This deck carries a scale, a display and the main switch above a small bar robot's electronics. Datum: x right, y rearwards, origin over the axle's middle.

- Pillar bolts, M3: (±62.5, −1), (±62.5, 97).
- Bottle, 81 mm across, lifts out upwards at (0, 98).
- Display board, 98 mm wide, leans through the deck's plane at y −37 to −33, with parts behind it to y −28. The deck must stop it sideways.
- Two 3 mm brackets bring tabs up at x ±26, y −15 to −8.
- Scale, M3: (−54, 21), (−5, 21), (40, −1.5), (40, 43.5). At (40, 21) a 15 mm washer and screw head, 2.5 mm high together, must sink in.
- Switch bush M6 at (49, 76), its washer's tab 6.4 mm ahead.
- Plugs pass at (−52, 112), needing 7 mm, and (−64, 30), needing 7 × 17 mm.

Load: 49 N down at (0, 21), on an arm fixed at (40, 21). Guests should see through it. Keep within x ±95, y −45 to 155. One a year.

Everything here is an opening in a flat plate that must be clear, so it is laser-cut from 3 mm cast acrylic. That thickness also sinks the 2.5 mm washer and head, in a 16 mm hole.

The outline is an oval, 170 mm wide, with a bay cut in its front. The bay is 98.3 mm wide and goes back to y −19, behind the display's parts. Two horns reach forward to y −39, past the board, and leave it 0.15 mm a side. Their roots are rounded to 12 mm.

The bottle's opening is 84 mm, 1.5 mm clear all round. It leaves a strip of only 6 mm behind the bottle.

The bracket slots are 3.3 × 7.3 mm, with relieved corners so that no crack starts there.

The press puts 24.5 N × 102.5 mm = 2,511 N mm beside the scale's fixed end. Treated as a simple beam, the section through the holes at x 40 has 122 mm³, so the stress is 21 MPa, without counting help from the scale's own plates.

CAD program (FreeCAD, mm):

```python
"""Upper deck."""

import math
import FreeCAD as App
import Part
from FreeCAD import Vector

T, SHEET_TOL = 3, 0.2  # clear cast acrylic; the sheet is picked with callipers to lie within this
PLAY = SHEET_TOL + 0.1  # of a tab in its slot
RELIEF = 0.5  # radius in the corners of slots
M2_HOLE = 2.4
M3_HOLE = 3.4
LARGE_WASHER_D = 15
UPPER_W, UPPER_L, UPPER_END_R, UPPER_FRONT = 170, 196, 76, -19
HORN_W, HORN_FRONT, HORN_FLARE = 4, -39, 18  # the upper deck's horns flank the display
MIDDLE_Y, PILLAR_X, PILLAR_SPAN = 48, 62.5, 98
PILLARS = [(s * PILLAR_X, MIDDLE_Y + t * PILLAR_SPAN / 2) for t in (-1, 1) for s in (-1, 1)]
PUMP_WAY, CELL_WAY, WAY_W, CELL_WAY_L = (-52, 112), (-64, 30), 7, 17  # each passes its plug
SWITCH_AT = (49, 76)
SWITCH_TAB = 6.4
LCD_W = 98
BRACKET_X = 26
HEAD_TAB = (-15, -8)
GLASS_Y = 21
BAR_HOLES = 40
BASE_BOLT_X = -54
STOP_X = -5
PLATFORM_BOLTS = 45
HEAD_WAY = LARGE_WASHER_D + 1
BASE_BOLT, STOP_BOLT = (BASE_BOLT_X, 0), (STOP_X, 0)  # from the middle of the scale
FORK_BOLTS = [(BAR_HOLES, s * PLATFORM_BOLTS / 2) for s in (-1, 1)]
BOTTLE_Y = 98
BOTTLE_D = 81
BOTTLE_WAY = BOTTLE_D + 3


def polar(r, degrees):
    return r * math.cos(math.radians(degrees)), r * math.sin(math.radians(degrees))


def arc(*points):
    return Part.Arc(*[Vector(x, y, 0) for x, y in points]).toShape()


def plate(wire):
    return Part.Face(wire).extrude(Vector(0, 0, T))


def hole(x, y, radius):
    return Part.makeCylinder(radius, T, Vector(x, y, 0))


def tab_slot(w, h):
    """A slot whose corners are relieved, so that no crack starts there."""
    slot = Part.makeBox(w, h, T, Vector(-w / 2, -h / 2, 0))
    # the right-hand reliefs are the left-hand ones turned round, which keeps all seams inside the slot
    reliefs = [
        hole(-(w - RELIEF) / 2, s * (h - RELIEF) / 2, RELIEF).rotated(Vector(0, 0, 0), Vector(0, 0, 1), turn)
        for turn in (0, 180)
        for s in (-1, 1)
    ]
    return slot.multiFuse(reliefs).removeSplitter()


a, r, c = UPPER_W / 2, UPPER_END_R, UPPER_L / 2 - UPPER_END_R
flank = (a**2 + c**2 - r**2) / (2 * (a - r))  # radius of the oval's long sides
x, y = polar(r, math.degrees(math.atan2(c, flank - a)))
low, high = MIDDLE_Y - c - y, MIDDLE_Y + c + y
oval = Part.Wire([
    arc((x, low), (a, MIDDLE_Y), (x, high)),
    arc((x, high), (0, MIDDLE_Y + c + r), (-x, high)),
    arc((-x, high), (-a, MIDDLE_Y), (-x, low)),
    arc((-x, low), (0, MIDDLE_Y - c - r), (x, low)),
])

bay = LCD_W + PLAY
tip = bay / 2 + HORN_W
root = tip + (UPPER_FRONT - HORN_FRONT) * math.tan(math.radians(HORN_FLARE))
horns = Part.makePolygon([
    Vector(-tip, HORN_FRONT, 0),
    Vector(tip, HORN_FRONT, 0),
    Vector(root, UPPER_FRONT, 0),
    Vector(-root, UPPER_FRONT, 0),
    Vector(-tip, HORN_FRONT, 0),
])
deck = plate(oval).fuse(plate(horns))
# the display stands in a bay, whose horns stop it sideways
deck = deck.cut(Part.makeBox(bay, UPPER_L, T, Vector(-bay / 2, UPPER_FRONT - UPPER_L, 0))).removeSplitter()

# the bay's corners, the horns' roots and their tips, counted among the upright edges from the front
for first, last, radius in ((6, 8, 3), (4, 6, 12), (0, 4, 1)):
    uprights = [e for e in deck.Edges if e.BoundBox.ZLength > T / 2]
    uprights.sort(key=lambda e: e.CenterOfMass.y)
    deck = deck.makeFillet(radius, uprights[first:last])

cuts = [hole(0, BOTTLE_Y, BOTTLE_WAY / 2)]
cuts += [hole(x, y, M3_HOLE / 2) for x, y in PILLARS]
cuts += [hole(x, GLASS_Y + y, M3_HOLE / 2) for x, y in (BASE_BOLT, STOP_BOLT, *FORK_BOLTS)]
cuts.append(hole(BAR_HOLES, GLASS_Y, HEAD_WAY / 2))  # clears the load cell's screw and its washer
cuts.append(hole(*PUMP_WAY, WAY_W / 2))

w, h = WAY_W / 2, (CELL_WAY_L - WAY_W) / 2
cell_way = Part.Wire([
    Part.makeLine(Vector(w, -h, 0), Vector(w, h, 0)),
    arc((w, h), (0, h + w), (-w, h)),
    Part.makeLine(Vector(-w, h, 0), Vector(-w, -h, 0)),
    arc((-w, -h), (0, -h - w), (w, -h)),
])
cuts.append(plate(cell_way).translated(Vector(*CELL_WAY, 0)))

# M6 switch bush and the tab of its washer
cuts.append(hole(*SWITCH_AT, 3.1))
cuts.append(hole(SWITCH_AT[0], SWITCH_AT[1] - SWITCH_TAB, M2_HOLE / 2))

slot = tab_slot(T + PLAY, HEAD_TAB[1] - HEAD_TAB[0] + PLAY)
cuts += [slot.translated(Vector(s * BRACKET_X, sum(HEAD_TAB) / 2, 0)) for s in (-1, 1)]

result = deck.cut(cuts)
Part.show(result)
```
